We need the bottom plate of the steel stand under a floor-mounted welding robot. Measure everything from the stand's centre line.

- Above: a square steel column, 250 mm outside, 9 mm wall, 24 mm outside corner radius, welded on centrally all round.
- Below: the shop floor, with four M16 anchors on a 292 mm square and Ø30 washers.
- After welding, the stand's top is machined. Two M8 bolts at (±75, 0) then run down inside the column to the machine table, and must pass freely.

The robot tips the stand with up to 1.5 kN·m, in any direction. Floor space is 400 mm square. It stands indoors, among spatter and dust. We build 1,500 a year.

The plate has to carry the tipping load from the column's corners out to the anchors. It is a flat piece with holes, so I laser-cut it from S235, which welds well to the column. It is painted after welding.

At 340 mm square, the edge lies 24 mm outside each anchor's centre, so a Ø30 washer sits fully on the plate. The column stands 45 mm inside the edge, which leaves room for the weld.

Thickness follows from tipping over a corner. One anchor then takes 1,500 / 0.413 = 3.6 kN, 40 mm outside the column's corner. That is 145 N·m on a strip about 80 mm wide. At 15 mm thick the stress is 145,000 / 3,000 = 48 MPa, well under the yield of 235.

The anchor holes are Ø18. Two Ø20 holes at (±75, 0) pass the M8 bolts with ample play. A Ø100 hole opens the middle.

The model, in CadQuery:

```python
"""Riser plate."""

import cadquery as cq

CLEARANCE = {3: 3.4, 4: 4.5, 5: 5.5, 6: 6.6, 8: 9, 10: 11, 12: 13.5, 16: 18}
FOOT = 340
FOOT_HOLES = 292
FOOT_SCREW = 16
RISER_PLATE = 15
RISER_VENT = 100
RISER_TIES = [(-75, 0), (75, 0)]

plate = (
    cq.Workplane("XY")
    .box(FOOT, FOOT, RISER_PLATE, centered=(True, True, False))
    .edges("|Z")
    .fillet(6)
)

holes = (
    cq.Workplane("XY")
    .rarray(FOOT_HOLES, FOOT_HOLES, 2, 2)
    .circle(CLEARANCE[FOOT_SCREW] / 2)
    .extrude(RISER_PLATE)
)
vent = cq.Workplane("XY").circle(RISER_VENT / 2).extrude(RISER_PLATE)
ties = cq.Workplane("XY").pushPoints(RISER_TIES).circle(20 / 2).extrude(RISER_PLATE)

result = plate.cut(holes).cut(vent).cut(ties)
```
